- Joins the feet of a lift truck's two outer mast rails and stands the whole mast on the chassis.
- Datum: the truck's centreline and the top of the chassis floor plate, on which this part rests.
- Rails: steel, backs 70 mm wide, centred 323 mm each side. The part lies against the backs.
- Behind it stands a 25 mm cross plate, 110 mm high, with 17.5 mm holes for M16: at ±385, heights 30 and 80, and at ±180, height 55. Bolts can only be turned from behind.
- The mast is lowered between two supports 890 mm apart.
- Load, with 1,500 kg raised: 20.7 kN down, and about 15 kN back against the cross plate.
- 200 trucks a year, one each.

With the bolts turned from behind, the threads have to be in the tie itself. A 20 mm plate gives an M16 1.25 diameters of thread and needs no nuts in front. The six holes are drilled and tapped after the rails are welded on, so the weld's pull doesn't move them off the cross plate's pattern.

It is a rectangle 860 × 110 mm. The length leaves 15 mm at each end as the mast comes down between the supports, and the height matches the cross plate. Its lower edge stands on the floor plate along its length: 20,700 N over 840 × 20 mm is 1.2 MPa, so the bolts don't carry the weight. The backward push goes straight into the cross plate.

S355 plate, profile-cut, with 10 mm corner radii.

The model, in CadQuery:

```python
"""Foot tie.

X runs across from the truck's centreline, Y up from the ground, which lies 75 mm below the top of the floor plate, and Z from the rails' backs toward the rear.
"""

import cadquery as cq

SIDES = (-1, 1)
SILL_LOW = 55
SILL_TOP = 185
FLOOR_T = 20
FLOOR_TOP = SILL_LOW + FLOOR_T
TIE_HALF, TIE_T = 430, 20
FOOT_BOLTS = [(s * y, z) for s in SIDES for y, z in ((385, 105), (385, 155), (180, 130))]

result = (
    cq.Workplane("XY")
    .center(0, (FLOOR_TOP + SILL_TOP) / 2)
    .rect(2 * TIE_HALF, SILL_TOP - FLOOR_TOP)
    .extrude(TIE_T)
    .edges("|Z")
    .fillet(10)
    .cut(cq.Workplane("XY").pushPoints(FOOT_BOLTS).circle(16 / 2).extrude(TIE_T))
)
```
